Under the skin of a robotic mower, a display and a key board hang through an opening in the shell. They need a closed housing behind them, since rain gets under the shell (IP44). Sizes in mm from the middle of the flat inside face, x toward the tail, depth inward.

The opening there spans about x = -23 to 41 and y = ±42. The boards fill x = -22.5 to 38, y = ±40, and their plug, which opens toward -y, reaches a depth of 12. Another cover lies at a depth of 21.5 and must not be touched.

Four M3 screws arrive from outside at x = -19 and 34, y = ±48.5, and reach 9 inward. They must be tightened from outside alone. A 2 sponge cord seals the joint. One 5 cable enters from the -y side at x = -11, through a grommet for an 8 hole in a 2 wall. Build rate: 6,000 a year.

Sunlight never reaches it, so ABS is enough. It is a plain tray from a two-part mould, with 2 mm walls leaning 1 degree.

The depth is 19 mm outside and 17 mm inside. That leaves 5 mm behind the plug and 2.5 mm to the cover below. The cable need not bend behind the plug, as it runs nearly straight into it from the grommet.

A flange, 3 mm thick and 3.9 mm wide, carries a groove 1.35 mm deep for the cord. The flange is too narrow for the screws, so four round lugs, 9.6 mm across, stand at its sides. Each has a hexagonal pocket, 5.65 mm across flats, that holds a locking nut still. The screws can then be driven from outside, with no spanner under the shell.

The grommet's hole goes through the -y wall, 10.5 mm below the joint, clear of flange and floor. It is drilled after moulding, because a slide for one 8 mm hole would cost more than the drilling.

CAD program (FreeCAD, mm):

```python
"""Display box."""

import math
import FreeCAD as App
import Part
from FreeCAD import Vector

SIDES = (-1, 1)  # left, right
GASKET_AT = 2
GASKET_GROOVE = (2.2, 1.35)
BEZEL_SCREWS = [(x, side * 48.5) for x in (-19, 34) for side in SIDES]
KEY_X = -11
BOX_X, BOX_HALF, BOX_DEPTH, BOX_WALL, BOX_FLANGE = (-23.5, 41.2), 42.3, 19, 2, (3.9, 3)  # shuts the display from behind
GROMMET_DROP, GROMMET_HOLE = 10.5, 8


def slope(degrees):
    return math.tan(math.radians(degrees))


def cone(at, d, height, draft=1.0):
    """A boss or pin on the point at, d across there, which narrows by its draft; a negative height points down."""
    way = Vector(0, 0, math.copysign(1, height))
    return Part.makeCone(d / 2, d / 2 - abs(height) * slope(draft), abs(height), at, way)


def panel(x0, x1, y0, y1, radius, z=0.0):
    """The outline of a rectangle with round corners, at the height z."""
    centres = [
        (x1 - radius, y1 - radius),
        (x0 + radius, y1 - radius),
        (x0 + radius, y0 + radius),
        (x1 - radius, y0 + radius),
    ]
    arcs = [
        Part.ArcOfCircle(Part.Circle(Vector(x, y, z), Vector(0, 0, 1), radius), k * math.pi / 2, (k + 1) * math.pi / 2)
        for k, (x, y) in enumerate(centres)
    ]
    edges = []
    for k, arc in enumerate(arcs):
        edges.append(arc.toShape())
        edges.append(Part.LineSegment(arc.EndPoint, arcs[(k + 1) % 4].StartPoint).toShape())
    return Part.Wire(edges)


def polar(radius, degrees, x=0.0):
    return x + radius * math.cos(math.radians(degrees)), radius * math.sin(math.radians(degrees))


def box_outline(grow, z=0.0):
    return panel(BOX_X[0] - grow, BOX_X[1] + grow, -BOX_HALF - grow, BOX_HALF + grow, 2 + grow, z)


def box_prism(grow, depth, draft=1.0):
    """The box outline drawn down from z = 0; it narrows on its way by the draft."""
    return Part.makeLoft([box_outline(grow), box_outline(grow - depth * slope(draft), -depth)], True, True)


def fillet_bottom(shape, depth, radius):
    return shape.makeFillet(radius, [e for e in shape.Edges if e.CenterOfMass.z < -depth + 0.01])


def grommet_axis():
    """A point on the outside of the display box's left wall, and the way outward."""
    at = Vector(KEY_X, GROMMET_DROP * slope(1) - BOX_HALF - BOX_WALL, -GROMMET_DROP)
    return at, Vector(0, -1, -slope(1)).normalize()


def display_box_moulding():
    """Its origin is the middle of the shell's flat inside face; z points outward, so depths are negative."""
    width, thick = BOX_FLANGE
    shell = fillet_bottom(box_prism(BOX_WALL, BOX_DEPTH), BOX_DEPTH, BOX_WALL + 0.5)
    flange = box_prism(width, thick)
    bosses = [cone(Vector(x, y, 0), 9.6, -thick - 2.6) for x, y in BEZEL_SCREWS]
    moulding = shell.multiFuse([flange] + bosses).removeSplitter()

    room = fillet_bottom(box_prism(0, BOX_DEPTH - BOX_WALL), BOX_DEPTH - BOX_WALL, 0.5)
    moulding = moulding.cut(room)

    for x, y in BEZEL_SCREWS:
        moulding = moulding.cut(cone(Vector(x, y, 0), 3.4, -thick))
        moulding = moulding.cut(socket(5.65, -thick, 3).translated(Vector(x, y, 0)))  # traps for the M3 nuts

    # groove for the gasket
    down = Vector(0, 0, -GASKET_GROOVE[1])
    outer = Part.Face(box_outline(GASKET_AT + GASKET_GROOVE[0] / 2)).extrude(down)
    inner = Part.Face(box_outline(GASKET_AT - GASKET_GROOVE[0] / 2)).extrude(down)
    return moulding.cut(outer.cut(inner))


def socket(across_flats, z, depth):
    points = [Vector(*polar(across_flats / math.sqrt(3), 60 * k), z) for k in range(6)]
    return Part.Face(Part.makePolygon(points + points[:1])).extrude(Vector(0, 0, -depth))


at, outward = grommet_axis()
grommet_hole = Part.makeCylinder(GROMMET_HOLE / 2, BOX_WALL + 2, at + outward, outward * -1)
box = display_box_moulding().cut(grommet_hole).removeSplitter()

result = box
Part.show(result)
```
